A small planet gear in a reducer's fast stage needs an axle, fixed at one end only because the gears leave no room for a second support. Take the rear face of the carrier disc as zero.

The disc is steel, 5 mm thick, with a 4.5 mm H7 hole whose rear edge has a 0.2 mm countersink. Another rotating part passes 0.8 mm in front of the disc. Behind it come a thrust washer, a 6 x 9 x 8 needle cage with the planet, and a second washer. The washers are 0.5 mm thick, with a 6.1 mm bore, and the stack needs 0.2 mm of end play in all. The axle must also keep the stack from sliding off. A fixed retaining ring lies 15.2 mm behind the disc.

The load is 352 N at 4.6 mm from the disc, and it reverses. Needle play: 0.004 mm. We use three per unit, 6,000 a year.

One headed pin can be axle and retainer at once, so it needs no clip. Cold heading from wire forms the head and both diameters without turning a 9 mm bar down to 4.5. The steel is 16MnCr5 with a 0.35 mm case: hard for the needles, tough in the core for a reversing load.

The journal is 5.996 mm across and 9.2 mm long: the 8 mm cage, two washers and the end play. The head is 9 mm across and 2 mm thick, which holds the washer and stays 4 mm off the fixed retaining ring.

The seat is 4.53 mm, pressed 0.03 mm into the disc, and ends flush with its front. The bending moment there is 352 x 4.6 = 1.6 N m, which gives 177 MPa. That leaves out the notch at the inner corner between seat and shoulder. If this corner were sharp, a reversing load would start a crack there, and a grinding wheel can't leave such a corner anyway. So it has a 0.15 mm radius, which the disc's 0.2 mm countersink clears; the notch then raises the stress about 2.1 times, to 370 MPa, against some 500 MPa that the case-hardened steel bears in reversed bending. A 0.2 mm chamfer breaks the journal's edge at the shoulder. Journal and seat are ground after hardening.

The model, in CadQuery:

```python
"""First pin."""

import cadquery as cq

LEAD_IN = 0.3
EDGE = 0.5
RUN = 0.004  # off a ground journal under graded needles
WASHER_T, END_PLAY = 0.5, 0.1
FIRST_DISC_T = 5
FIRST_CAGE = (6, 9, 8)
FIRST_PIN_END, FIRST_PIN_HEAD_D, FIRST_PIN_HEAD_T, FIRST_PIN_EDGE = 4.5, 9, 2, 0.2
FIRST_PIN_PRESS = 0.03  # H7/u6: the fit alone holds the overhung pin against its reversing load
FIRST_PIN_BLEND = 0.15  # between seat and shoulder, where the pin is bent most; the disc's countersink clears it
FIRST_JOURNAL_L = FIRST_CAGE[2] + 2 * (WASHER_T + END_PLAY)

# head
pin = (
    cq.Workplane("XY", origin=(0, 0, -FIRST_JOURNAL_L - FIRST_PIN_HEAD_T))
    .circle(FIRST_PIN_HEAD_D / 2)
    .extrude(FIRST_PIN_HEAD_T)
    .faces("<Z").edges().chamfer(EDGE)
)

# journal
pin = (
    pin.faces(">Z").workplane()
    .circle((FIRST_CAGE[0] - RUN) / 2)
    .extrude(FIRST_JOURNAL_L)
    .faces(">Z").edges().chamfer(FIRST_PIN_EDGE)
)

# seat in the disc
pin = (
    pin.faces(">Z").workplane()
    .circle((FIRST_PIN_END + FIRST_PIN_PRESS) / 2)
    .extrude(FIRST_DISC_T)
    .edges(cq.selectors.RadiusNthSelector(0)).edges("<Z").fillet(FIRST_PIN_BLEND)
    .faces(">Z").edges().chamfer(LEAD_IN)
)

result = pin
```
